A dancing robot of 35 kg, with 4 kg of props, needs grip and some damping between its flat metal foot plate and a hard stage. From the ankle pin, y backward, the plate's underside lies 36 mm down, and the pin may stand no more than 45 mm above the floor. The plate reaches from y = -137 to 56 and 36 mm to each side. A thin plastic shoe round it ends level with the underside and reaches from y = -143 to 63 and 40 mm to each side. The shoe's five screws enter from below at (±18, -95), (±20, -45) and (0, 46), with heads 5.5 mm across sunk in the plate. They must stay reachable. The robot may stand on one foot. Supply 100 a year.

A flat plate on a flat floor needs only a flat sole, so I cut it by laser from 5 mm rubber sheet. A moulded sole could have a tread, but its tool would serve only 100 pieces a year. With 5 mm the ankle pin stands 41 mm above the floor.

The outline is 208 mm long and 82 mm wide, so it reaches 1 mm past the shoe at the toe's tip, the heel and the widest point. At the toe's corners the shoe overhangs the rubber by about 8 mm, and its paint can be knocked there. It is narrower at the heel, like the shoe.

On one foot the load is 39 × 9.81 = 383 N over roughly 13,700 mm², or 0.03 MPa, which is little for rubber. The sole is glued to the plate. Five holes of 6.5 mm let a driver reach the shoe's screws, so the shoe can be freed without peeling the sole.

CAD program (build123d, mm):

```python
"""Sole. Its underside lies on the floor at z = 0; the middle of the ankle pin is 41 mm above the origin."""

import math
from build123d import *

ANKLE_Z = 41  # ankle roll pin above the floor
X, Y, Z = Vector(1, 0, 0), Vector(0, 1, 0), Vector(0, 0, 1)
HEAD = (Align.CENTER, Align.CENTER, Align.MAX)


def seat(point, way, across=None):
    """A place whose z points along way and whose x points along across."""
    return Location(Plane(point, x_dir=across or (Y if abs(Vector(way).X) > 0.9 else X), z_dir=way))


def outline(axis, level, circles):
    """The face inside a belt that runs anticlockwise round circles (u, v, r). Across x, u and v are y and z; across y, x and z; across z, x and y."""
    lift = lambda p: {"x": Vector(level, p.X, p.Y), "y": Vector(p.X, level, p.Y), "z": Vector(p.X, p.Y, level)}[axis]
    if len(circles) == 1:
        return Face(Wire.make_circle(circles[0][2], Plane(lift(Vector(*circles[0][:2])), z_dir={"x": X, "y": Y, "z": Z}[axis])))
    runs = []
    for (u, v, r), (p, q, t) in zip(circles, [*circles[1:], circles[0]]):
        out = math.atan2(q - v, p - u) - math.acos((r - t) / math.hypot(p - u, q - v))
        normal = Vector(math.cos(out), math.sin(out))
        runs.append((Vector(u, v) + normal * r, Vector(p, q) + normal * t, out))
    edges = []
    for (u, v, r), (_, arrive, came), (leave, end, goes) in zip(circles, runs[-1:] + runs[:-1], runs):
        if (arrive - leave).length > 1e-5:
            half = came + ((goes - came) % math.tau if r > 0 else -((came - goes) % math.tau)) / 2
            edges.append(Edge.make_three_point_arc(lift(arrive), lift(Vector(u + r * math.cos(half), v + r * math.sin(half))), lift(leave)))
        if (end - leave).length > 1e-5:
            edges.append(Edge.make_line(lift(leave), lift(end)))
    return Face(Wire(edges))


def pad(axis, low, high, circles, mode=Mode.ADD):
    """Extrudes an outline along an axis from low to high."""
    return extrude(outline(axis, low, circles), high - low, dir={"x": X, "y": Y, "z": Z}[axis], mode=mode)


def holes(places, d, depth):
    """Plain holes down from each place."""
    with Locations(*places):
        Cylinder(d / 2, depth, align=HEAD, mode=Mode.SUBTRACT)


SOLE = 5
SHOE_SCREWS = [seat((x, y, SOLE - ANKLE_Z), -Z) for x, y in ((-18, -95), (18, -95), (-20, -45), (20, -45), (0, 46))]
SOLE_OUTLINE = [(0, 31, 33), (-13, -92, 28), (0, -117, 27), (13, -92, 28)]

with BuildPart() as part:
    pad("z", 0, SOLE, SOLE_OUTLINE)
    holes([Pos(0, 0, ANKLE_Z - SOLE) * p for p in SHOE_SCREWS], 6.5, SOLE)  # for the shoe's screws

result = part.part
```
